Two toothed belts, each 15 mm wide, run side by side in a pallet robot's lift, and this roller presses on their smooth backs to keep them tight. It turns on one double-row ball bearing, 20 × 37 × 13, whose underside is z = 0; the belts together cover z = −10.5 to 23.5. A fixed plate lies above at z = 29.5 and a hatch below at z = −21.5, the next pulley's flange is 36 mm from the axis, and the axle above the bearing is 24 mm thick. The belts wrap it by about 85° and pull with up to 800 N at some 270 rpm, in dusty air; 200 a year.

The belts' backs are smooth, so the roller is a plain cylinder without teeth. It is turned from C45 bar, with its face and the bearing's seat in one chucking, so that it runs true, and blackened.

It is 36 mm wide, from z = −11.5 to 24.5, which gives each outer belt edge 1 mm. Its middle falls on the bearing's middle, so two equal belts don't tilt it.

The outside is 44 mm, which leaves a 3.5 mm wall over the 37 mm bearing and keeps well clear of the next pulley. The seat is bored to 36.98 and holds the outer ring by a light press. The bearing goes in from below against a shoulder at z = 13. Above that the bore is 33 mm, so the 24 mm axle passes with 4.5 mm all round.

CAD program (FreeCAD, mm):

```python
"""Idler roller. z = 0 is the underside of its bearing."""

import FreeCAD as App
import Part
from FreeCAD import Vector

IDLER_D = 44
IDLER_W = 36
IDLER_SEAT = 37
IDLER_BEARING_W = 13


def section(*points):
    """Half section of a round piece about z, as (diameter, z) corners."""
    corners = [Vector(d / 2, 0, z) for d, z in points]
    return Part.Face(Part.makePolygon(corners + corners[:1]))


ROLLER_SEAT = (IDLER_BEARING_W - IDLER_W) / 2
ROLLER_BORE = [(IDLER_SEAT + 1, ROLLER_SEAT), (IDLER_SEAT - 0.02, ROLLER_SEAT + 0.5), (IDLER_SEAT - 0.02, IDLER_BEARING_W), (IDLER_SEAT - 4, IDLER_BEARING_W), (IDLER_SEAT - 4, ROLLER_SEAT + IDLER_W)]

roller = section(*ROLLER_BORE, (IDLER_D, ROLLER_SEAT + IDLER_W), (IDLER_D, ROLLER_SEAT)).revolve(Vector(0, 0, 0), Vector(0, 0, 1), 360)

result = roller
Part.show(result)
```
